The head of a small tilting rotary table for milling machines swings by hand through 90 degrees on this pin, which lives in chips and cutting oil and must draw out again for service. Measured from the outer face of the larger iron ear, 12 mm reamed bores run through that ear from 0 to 13 mm, the iron head from 13 to 113 mm and the small ear from 113.2 to 122.5 mm; an M5 set screw in the small ear points squarely at the axis at 118 mm, and the tilt clamp's spanner sweeps past 4 mm outside the larger ear. We need 1,500 a year, each good for 900 N across it: with the head upright, 500 N presses down 39 mm in front of the pin, and clamp friction 26 mm above it holds the head.

Strength hardly matters here. If one ear took all 900 N, the shear would be 900 / 112 = 8 N/mm², and the head only swings by hand, so C45 bar needs no hardening. It is turned, then centreless ground to 11.96 mm, which leaves 0.04 mm in the bores for swinging and for pushing the pin through all three.

At 123.5 mm long it ends flush with the larger ear, under the spanner's path, and stands 1 mm out of the small one. The set screw bears in a groove 5 mm wide and 11 mm in diameter. Any burr it raises stays below the running surface, so the pin still draws out. The groove lies wholly inside the small ear, away from the joint where the pin is sheared.

Both ends have 0.5 mm chamfers to lead in. A 2.5 mm centre hole in one end takes a tailstock centre, since the pin is ten times as long as it is thick.

The model, in CadQuery:

```python
"""Tilt pin, along z. The larger ear's outer face is at z = 63, and the brief's distances run from there towards -z."""

from math import cos, radians
import cadquery as cq

PIVOT_D = 12
RUN = 0.04
EDGE = 0.5  # chamfer of both ends
NECK_W, NECK_DEPTH = 5, 0.5  # groove that the set screw's tip bears in
QUADRANT_FACE = 63
EAR_SCREW_X = -55
PIN_FROM, PIN_TO, PIN_CENTRE = -60.5, QUADRANT_FACE, 2.5

d = PIVOT_D - RUN
neck = (
    cq.Workplane("XY", origin=(0, 0, EAR_SCREW_X))
    .circle(PIVOT_D / 2)
    .circle(PIVOT_D / 2 - NECK_DEPTH)
    .extrude(NECK_W / 2, both=True)
)
# centre hole
centre = cq.Workplane(
    obj=cq.Solid.makeCone(PIN_CENTRE / 2, 0, PIN_CENTRE * cos(radians(30)), pnt=cq.Vector(0, 0, PIN_FROM))
)
pin = (
    cq.Workplane("XY", origin=(0, 0, PIN_FROM))
    .circle(d / 2)
    .extrude(PIN_TO - PIN_FROM)
    .faces("<Z or >Z")
    .edges()
    .chamfer(EDGE)
    .cut(neck)
    .cut(centre)
)

result = pin
```
